Please design a seal for the service covers on a robot's two largest joints (two per robot, so 300 a year). The joints are filled with clean air at 0.05 bar above the spray booth, and it must not leak away past the cover.

The cover is a flat disc, 108 mm across and 3 mm thick. It lies in a recess 108.6 mm across, whose floor is 3.8 mm below the surrounding face. The cover should end flush with that face. The floor has a 50 mm opening in its middle. Four M3 countersunk screws hold the cover, on a 97 mm circle, at 45° to the axes. Their threaded holes go right through the floor, which is 4 mm thick, and thread lock seals them.

Covers come off for service and go back on with the same seal. Solvent mist reaches the rim.

A flush cover leaves 3.8 − 3 = 0.8 mm for the seal. A 1 mm sheet squeezed by 20% would fill that, but the screws can't squeeze solid rubber so far. Between dry faces a ring this thin and wide can hardly spread: it asks for 10 N/mm² or more, which on its 3,040 mm² is 30 kN, and four M3 give about 4 × 2 = 8 kN. The cover would stay some 0.15 mm proud. So the ring is closed-cell sponge rubber, 1.5 mm thick. The same recess squeezes that by 0.7 / 1.5 = 47%, which takes less than 1 kN, and the screws can then be tightened until the faces line up. Sponge held so flat doesn't spring back fully. But even if it loses 0.5 mm for good, it is still 1 mm thick, and the recess squeezes it by 0.2 / 1 = 20% when the cover goes back on.

The outside matches the cover's 108 mm. The bore is 88 mm, so the ring is 10 mm wide and the screws press a narrow band, not the whole disc. Their 3.4 mm holes keep 2.8 mm of rubber inside and 3.8 mm outside. The air pushes on the cover with only 0.005 N/mm² × 6,080 mm² = 30 N, little for four M3. The ring can't stop air that comes up the screws' threads. Thread lock does, and it must be fresh each time the cover goes back on.

NBR sheet is cheap and recovers well after squeezing, but ketone thinners swell it badly. The 0.3 mm gap round the cover leads them to the ring's edge and holds them there, and a swollen ring won't go back on. So NBR is wrong here, and the sponge is EPDM, which ketones hardly swell. Xylene and other aromatics do swell EPDM, so the booth's thinner must be checked for them.

The ring is cut flat by laser, which needs no die for 300 a year.

The model, in build123d:

```python
"""Shoulder cover gasket."""

from types import SimpleNamespace
from build123d import *

GAP = 1  # running gap between a housing and the next link
BAND = 1.5  # thickness of the bands over the socket screws
STRETCH = 0.7  # a band's bore lies this much under its seat all round
JOINT_SIZES = dict(
    name=("Shoulder", "Elbow", "Wrist"),
    od=(154, 124, 86), body=(181, 151, 114), top=(214, 186, 138),  # housing across and long; length over the cap
    port=(93, 76, 58), neck=(146, 114, 80), blend=(6, 5, 3),  # side port: height of its axis, diameter, root radius
    face=(138, 110, 78), cover=(108, 88, 62),  # cap's face, and the cover sunk in it
    bore=(144, 114, 77), lip=(11, 10, 7), passage=(118, 91, 60), hatch=(50, 68, 42),  # inside the housing; opening under the cover
    socket=(126, 98, 66), depth=(20, 18, 15), rim=(100, 77, 51), disc=(6, 5, 3),  # spigot joint between links
    socket_m=(6, 5, 4), socket_n=(12, 8, 8), socket_l=(20, 16, 12), socket_z=(10, 8.5, 6), guide=(14.5, 12.5, 9.5),  # its radial screws, and the length that they pierce, from the mouth
    pin=(4, 4, 3), key_l=(12, 10, 8), out_pin_r=(39, 31, 19), out_pin_l=(12, 12, 10),  # dowels that clock a spigot and the output flange
    seal_d=(100, 76, 46), seal_od=(112, 88, 56), seal_w=(7, 6, 4),  # slim shaft seal, made to order
    ring_w=(22, 18, 12), ring_pitch=(104, 82, 52), roller=(10, 8, 5), ring_bore=(32, 26, 16),  # crossed roller bearing, made to order
    ring_m=(6, 5, 3), ring_pcd=(131, 103, 69), ring_n=(12, 12, 8), ring_l=(40, 30, 20),  # screws of its outer ring
    ring_step=(140, 110.5, 74), ring_pin_l=(40, 35, 24),  # its pilot for the gear case; the dowel that clocks the cartridge
    out_m=(10, 8, 5), out_pcd=(72, 56, 35), out_l=(35, 30, 20),  # class 12.9 screws of output flange and flexspline
    gear=(40, 32, 20), ratio=(160, 120, 100), pd=(101.6, 81.3, 50.8), cup=(34, 28, 21.5),  # strain wave set
    spline_od=(135, 110, 70), spline_w=(17, 14, 7.5), spline_pcd=(120, 100, 62), spline_l=(40, 30, 20),  # circular spline
    boss=(68, 55, 34), boss_t=(6, 5, 3), boss_pcd=(52, 42, 25), boss_l=(30, 25, 16), clamp_t=(4, 4, 2),  # flexspline boss
    wave_m=(4, 3, 2.5), wave_pcd=(48, 41, 28), wave_l=(25, 20, 12), wave_recess=(2, 2, 1.5),  # wave generator
    gear_bore=(105, 85, 53.5), web=(4, 3, 2.5), retainer=(111, 92, 57), register=(106, 80, 52),  # gear case, retainer and bearing plate
    case=(127, 97, 66), flange=(4, 4, 3.5), flange_l=(10, 10, 8), vent=(7, 6.5, 3.5), vent_w=(8, 8, 5),  # motor case, and the purge air's way through the motor
    stator=(115, 85, 56), stack=(25, 23, 14), heads=(6.5, 5.5, 4), air_gap=(87, 63, 40), rotor=(72, 51, 30),  # motor
    slots=(24, 18, 18), poles=(28, 20, 20),
    front=((60, 78, 10), (50, 65, 7), (35, 44, 5)),  # bearings 6812, 6810, 6707
    rear=((50, 65, 7), (40, 52, 7), (25, 32, 4)),  # bearings 6810, 6808, 6705
    pilot=((30, 37, 4), (25, 32, 4), (15, 21, 4)),  # bearings 6706, 6705, 6702
    rotor_bore=(34, 29, 18), hub_seat=(48, 38, 23), hub_flats=(45, 35.5, 21.5), code_seat=(44, 35, 21), cable_bore=(23, 19, 10.5),  # shafts
    plate_t=(11, 11, 7), small_m=(3, 3, 2.5), plate_l=(16, 16, 10), lead_hole=(7, 5.5, 3.5),  # end plate
    brake=(92, 68, 46), brake_h=(18, 15, 11), brake_pcd=(82, 60, 40), brake_m=(4, 3, 2.5), brake_l=(25, 20, 16),
    motor_ring=(52, 52, 32), output_ring=(46, 46, 28), reader=(70, 70, 47), reader_bore=(34, 34, 18),  # encoders
    board=(98, 98, 68), board_t=(2.4, 2.4, 1.6), board_bore=(26, 26, 12), board_pcd=(60, 60, 40), board_turn=(30, 30, 60), notch=((22, 38), (22, 38), (16, 26)),
    cap_wall=(4.5, 4.5, 3.5), cap_l=(10, 10, 8),  # cap's spigot and screws
    core=(3.4, 3.4, 2.2), phase=(2.8, 2.2, 1.5), pole=(10.4, 10.4, 5),  # FEP cores: bus 4 and 1.5 mm2, motor 2.5, 1.5 and 0.75 mm2; pitch of the motor's terminals
    coupling=((16, 26, 9), (16, 26, 9), (11, 18, 6.5)), coupling_span=(24, 24, 17), coupling_z=(122, 102, 72), coupling_l=(8, 8, 6),  # bus coupling
    grip=((6, 13, 13), (6, 13, 13), (5, 9, 10.5)), grip_bore=(7.5, 7.5, 5), grip_h=(8, 8, 7), grip_l=(6, 6, 5),  # cable grip on the board
)
SPACERS = (5, 8)
READER_T = 1.6
COVER_T = 3
CODE_RING = 4
REGISTER_L = 2
STOP = 1.5
RELIEF = 1.2
GASKET_T = 1.5  # closed-cell EPDM sponge, before it is squeezed
GASKET_ROOM = 0.8  # what the recess leaves it under a flush cover
GROOVE_W = 2


def joint_size(k):
    """One column of the table, with the heights of the stack from lip to board."""
    j = SimpleNamespace(**{key: row[k] for key, row in JOINT_SIZES.items()})
    j.reach = j.od / 2 + 1 + j.depth  # joint axis to the side port's face
    j.band_wall = BAND + STRETCH
    j.boss_z = j.lip + j.ring_w
    j.spline_z = j.boss_z + j.cup
    j.case_z = j.spline_z + j.spline_w
    j.front_z = j.case_z + j.web
    j.lip_z = j.front_z + j.front[2] + STOP
    j.motor_z = j.lip_z - REGISTER_L
    j.stack_z = j.lip_z + 1 + j.heads
    j.plate_z = j.stack_z + j.stack + j.heads + 1.5
    j.rear_z = j.plate_z + 0.5
    j.brake_z = j.plate_z + j.plate_t
    j.back_z = j.brake_z + j.brake_h
    j.reader_z = j.back_z + SPACERS[0]
    j.hub_z, j.code_z = j.brake_z + 0.5, j.reader_z - 0.5 - CODE_RING  # the rotor shaft's steps for the brake disc and for the encoder ring
    j.output_z = j.reader_z + READER_T + 0.5
    j.board_z = j.reader_z + READER_T + SPACERS[1]
    j.parts_z = j.board_z + j.board_t
    j.pilot_z = j.case_z - j.wave_recess - j.pilot[2]
    j.cover_z = j.top - COVER_T
    j.gasket_z = j.cover_z - GASKET_ROOM
    j.roof_z = j.gasket_z - 4
    j.nose = j.socket - RELIEF  # the socket's bore behind its screws, where the O-ring seals
    j.groove_z = -j.guide - 1.5 - GROOVE_W  # on a spigot, from its socket's mouth
    j.key_z = -j.pin / 2 - 1.5
    j.liner_z = -GAP - j.disc - 1
    return j


SHOULDER, ELBOW, WRIST = map(joint_size, range(3))
CLEAR = {2.5: 2.9, 3: 3.4, 4: 4.5, 5: 5.5, 6: 6.6, 8: 9, 10: 11}
UP = (Align.CENTER, Align.CENTER, Align.MIN)
FLIP = Rot(180, 0, 0)


def half_section(*corners):
    """Half the section of a round piece from (diameter, z, edge): an edge over 0 is a chamfer, under 0 a radius."""
    with BuildSketch(Plane.XZ) as section:
        with BuildLine():
            Polyline(*[(c[0] / 2, c[1]) for c in corners], close=True)
        make_face()
        for d, z, edge in (c for c in corners if len(c) == 3):
            corner = section.vertices().sort_by_distance((d / 2, z, 0))[0]
            chamfer(corner, edge) if edge > 0 else fillet(corner, -edge)
    return section.sketch


def cutter(*steps):
    """The room of a hole below z = 0, from (diameter, depth) down its wall."""
    with BuildPart() as room:
        revolve(half_section((0, 1), (steps[0][0], 1), *[(d, -z) for d, z in steps[1:]]), Axis.Z)
    return room.part


def plain(d, depth):
    return cutter((d, 0), (d, depth), (0, depth))


def holes(room, places):
    """Sinks that hole at each place; a place's +z points out of the metal."""
    with Locations(*places):
        add(room, mode=Mode.SUBTRACT)


def circle_of(pcd, n, z, start=0.0, below=False):
    return [Rot(0, 0, start + 360 * k / n) * Pos(pcd / 2, 0, z) * (FLIP if below else Pos()) for k in range(n)]


def cover_screws(j, z):
    return circle_of(j.cover - 11, 4, z, 45)


j = SHOULDER

with BuildPart() as gasket:
    Cylinder(j.cover / 2, GASKET_T, align=UP)
    Hole(j.cover / 2 - 10)
    holes(plain(CLEAR[3], GASKET_T), cover_screws(j, GASKET_T))

result = gasket.part
```
